One of two coils in a mains choke, this carries 15 A and may lose 1 W at 125 °C. Datum is the board's surface midway between the four holes, z up. It goes round an upright coated leg, 7.9 mm in x by 7.4 mm in y with 1.7 mm edge radii, centred at y = 8.75 mm. The closed core gives at least 3.4 µH times the passes squared; 0.35 mH is needed. The window beside the leg is open from z = 7.0 to 32.6 mm, and a divider's face stands at y = 1.2 mm, to be cleared by 0.2 mm. The ends pass 2.3 mm holes in a base 1.6 mm thick at x = ±9, y = 7 mm, then a 1.6 mm board with 2.4 mm holes, showing at least 1 mm below. Current entering at x = -9 must drive flux upward. Room ends at y = 18.5 and x = ±12.5 mm. We need 200,000 a year.

Eleven passes give 3.4 x 121 = 411 µH; ten would give 340 and fall short. I use enamelled copper, 2.0 mm bare and 2.1 mm over the enamel. Its 0.43 m has 3.3 milliohm hot, so it loses 15² x 0.0033 = 0.75 W.

The core is closed, so the wire is pulled through the window and bent round the leg, right-handed going up from the pin at x = -9. Each turn is two half rounds of 5.25 mm centre-line radius with 1.9 mm flats, which rests on the leg's four edges and clears the divider by 0.3 mm. At 2.2 mm pitch all the passes fit in one layer.

The bottom end drops to its hole through 5 mm bends, where the enamel stretches 21%. The top end arches out of the window and down through bends of 6 and 12 mm. Both ends serve as pins: stripped, tinned, chamfered 0.3 mm and showing 1.4 mm under the board.

The model, in build123d:

```python
"""Far winding. The origin is the middle of the leg, at x = 0, y = 8.75, z = 19.8 mm from the datum on the board."""

from functools import cache
from math import asin, degrees
from build123d import *

WIRE = 2.1
PIN_X, PIN_Y, PIN_LENGTH, PIN_TIP = 9, 7, 3, 0.3
BASE_T = 1.6
DECK = PIN_LENGTH + BASE_T
CORE_W = 24.5
CORE_H = 36
COAT = 0.2
WINDOW_W = 10.5
CORE_Z = DECK + COAT + CORE_H / 2
LEG_Y = (CORE_W + WINDOW_W) / 4
TURNS, PITCH, TURN_R, TURN_FLAT = 10, 2.2, 5.25, 1.9
TILT = degrees(asin(PITCH / 4 / TURN_R))
TOP_RUN, TOP_KNEE, TOP_RADII = 8, 26.5, [6, 12]  # top lead: way out of the window, height of its knee, bends
FOOT_RUN, FOOT_KNEE, FOOT_RADII = 2.5, 10, [5, 5]  # bottom lead


def wire_path():
    """From the rear pin into the window, right-handed up the leg, out of the window and down to the front pin."""
    def half_round(k, start=0, sweep=180):
        place = Pos(Z=(k - TURNS) * PITCH / 2) * Rot(Z=180 * (k + 1)) * Rot(Y=TILT)
        return place * CenterArc((0, TURN_FLAT / 2), TURN_R, start, sweep).edge()

    def lead(way, end, heading, run, knee, radii):
        pin = Vector(way * PIN_X, PIN_Y - LEG_Y, -CORE_Z)
        return FilletPolyline(*[end, end + heading * way * run, pin + (0, 0, knee), pin][::way], radius=radii[::way]).edges()

    arcs = [half_round(0, 90, 90), *map(half_round, range(1, 2 * TURNS)), half_round(2 * TURNS, 0, 90)]
    coil = [edge for a, b in zip(arcs, arcs[1:]) for edge in (a, Edge.make_line(a @ 1, b @ 0))] + arcs[-1:]
    foot = lead(-1, coil[0] @ 0, coil[0] % 0, FOOT_RUN, FOOT_KNEE, FOOT_RADII)
    top = lead(1, coil[-1] @ 1, coil[-1] % 1, TOP_RUN, TOP_KNEE, TOP_RADII)
    return Wire([*foot, *coil, *top])


@cache
def make_far_winding():
    """One enamelled wire in one layer, whose pointed and tinned ends are the pins."""
    path = wire_path()
    with BuildPart() as winding:
        with BuildSketch(Plane(path @ 0, z_dir=path % 0)):
            Circle(WIRE / 2)
        sweep(path=path)
        chamfer(winding.faces().filter_by(Plane.XY).edges(), PIN_TIP)
    return winding.part


result = make_far_winding()
```
